If one pole of a breaker trips, the other must follow. A 3.6 mm square insulating bar links the poles, with this lever on it in each: 600,000 a year. Indoors, 40 °C, near arcs and live metal at 240 V.

Datum: the bar's axis and the pole's middle, in mm, x back, y up, z across. The positions are those at the end of the stroke.

- Bar: turns 9.5°, without backlash in the lever.
- Case: a bore of Ø7.66 at the middle that narrows to Ø7.43 at 11 each side, a full bearing from 7.5 out. A front wall at x −2.7 stops the lever at rest, 9.5° back.
- Cradle: its blade fills z ±0.6. A tab on it, reaching to z −5, strikes down at (12.4, 1.1) with about 8 N plus the blow.
- Armature: a plate that the lever pushes down at (9.7, −5.7). It resists with about 4 N: 7 N latch load × 0.25 friction × 24.8 / 13.8, plus 0.6 N from its spring.

One lever is struck by its cradle and the other pushes its armature, so each needs both working faces. They sit on one finger, 2.6 mm thick, from z −1.2 to −3.8. That is 0.6 mm beside the cradle's blade and within the reach of its tab. A nose of 1.2 mm radius slides on the armature as both turn, and a short arm with a round end meets the front wall at rest.

The lever is injection moulded in PBT-GF30 V0: it touches live metal in a space where arcs occur, so it must insulate and resist burning.

The hub is 21.5 mm long and runs in both bearings, which keeps the finger square. Its ends are bored out to walls of about 1 mm, so there is no thick core to shrink.

The square hole grips the bar over 5 mm, level with the finger. It is 3.8 mm wide, with eight small ribs that each overlap the bar by 0.045 mm. They crush on assembly and take out the backlash.

The part in OpenSCAD (millimetres):

```openscad
// Trip lever.

$fn = 96;
eps = 0.01;

PITCH = 25.4;  // 1 inch a pole, as the bus straps of a bolt-on panelboard
SIDE = PITCH / 2;
WALL = 11.6;  // the mechanism's room begins here
DRAFT = 0.6;
CRADLE_AT = [35, 71.2];
CRADLE_T = 1.2;
CRADLE_R = 0.8;
FALL = 22.5;
STRIKER = [[-18.6, -20.3], -33, 3, -5];
ARMATURE_AT = [10.2, 36.8];
ARMATURE_T = 1.5;
RELEASE = 5.2;
BAR_AT = [14.3, 42];
BAR = 3.6;
BAR_R = 0.4;
BAR_HUB_R = 3.7;
RIB_R = 0.4;
RIB_APART = 2.3;
CRUSH = 0.045;
FINGER_Z = -1.2;
FINGER_T = 2.6;
FINGER_W = 2.6;
FINGER_TIP = 2;
FINGER_SLANT = 30;
FINGER_TURN = 9.5;
NOSE_R = 1.2;

// A point given from a pivot, after turning about that pivot.
function turned(point, angle, about = [0, 0]) =
    about + [cos(angle) * point[0] - sin(angle) * point[1],
             sin(angle) * point[0] + cos(angle) * point[1]];

STRUCK = turned(turned([STRIKER[2] / 2, -CRADLE_R - CRADLE_T], STRIKER[1], STRIKER[0]), FALL, CRADLE_AT) - BAR_AT;  // where the falling cradle lands
NOSE = turned([13.8, ARMATURE_T / 2 + NOSE_R], -RELEASE, ARMATURE_AT) - BAR_AT;  // presses the armature off the cradle
BACK_STOP = turned([WALL - BAR_AT[0] + NOSE_R, 4.4], -FINGER_TURN);  // meets the front wall when the bar is at rest

tip = [for (y = [-FINGER_W, 0]) turned([FINGER_TIP, y], FINGER_SLANT, STRUCK)];
heel = turned([-4.5, 0], FINGER_SLANT, STRUCK);
root = [0, 1.5];

// A prism of a convex outline from z0 that narrows towards z1 by the moulds' draft.
module drafted(z0, z1, draft = DRAFT) {
    h = abs(z1 - z0);
    translate([0, 0, z0])
        mirror([0, 0, z1 < z0 ? 1 : 0])
            hull() {
                linear_extrude(eps) children();
                translate([0, 0, h - eps])
                    linear_extrude(eps) offset(delta = -h * tan(draft)) children();
            }
}

// A drafted pin with a lead-in at z1.
module peg(radius, z0, z1, lead = 0.4) {
    h = abs(z1 - z0);
    translate([0, 0, z0])
        mirror([0, 0, z1 < z0 ? 1 : 0])
            rotate_extrude()
                polygon([
                    [0, 0],
                    [radius, 0],
                    [radius - (h - lead) * tan(DRAFT), h - lead],
                    [radius - h * tan(DRAFT) - lead, h],
                    [0, h]
                ]);
}

module finger() {
    z1 = FINGER_Z - FINGER_T;
    difference() {
        drafted(FINGER_Z, z1)
            hull()
                offset(r = 0.8) offset(delta = -0.8)
                    polygon([[0, -3], NOSE, tip[0], tip[1], heel, root]);
        // the hollow between the tip and the hub widens as the finger narrows
        drafted(FINGER_Z + eps, z1 - eps, -DRAFT)
            offset(r = 2) offset(delta = -2)
                polygon([heel, heel + 3 * (tip[1] - heel), heel + 3 * (root - heel)]);
    }
    drafted(FINGER_Z, z1)
        translate(NOSE) circle(NOSE_R);
    drafted(FINGER_Z, z1)
        hull() {
            circle(NOSE_R);
            translate(BACK_STOP) circle(NOSE_R);
        }
}

module bar_hole() {
    difference() {
        offset(r = BAR_R) square(BAR + 0.2 - 2 * BAR_R, center = true);
        // crush ribs take out the backlash
        for (a = [0, 90, 180, 270], y = [-RIB_APART / 2, RIB_APART / 2])
            rotate(a)
                translate([BAR / 2 + RIB_R - CRUSH, y]) circle(RIB_R);
    }
}

// keyed to the square bar that trips both poles together
difference() {
    union() {
        finger();
        for (way = [1, -1])
            peg(BAR_HUB_R, FINGER_Z, way * 10.75);
    }
    for (way = [1, -1])
        drafted(way * (10.75 + eps), FINGER_Z + way * 2.5)
            circle(2.65);
    linear_extrude(2 * SIDE, center = true) bar_hole();
}
```
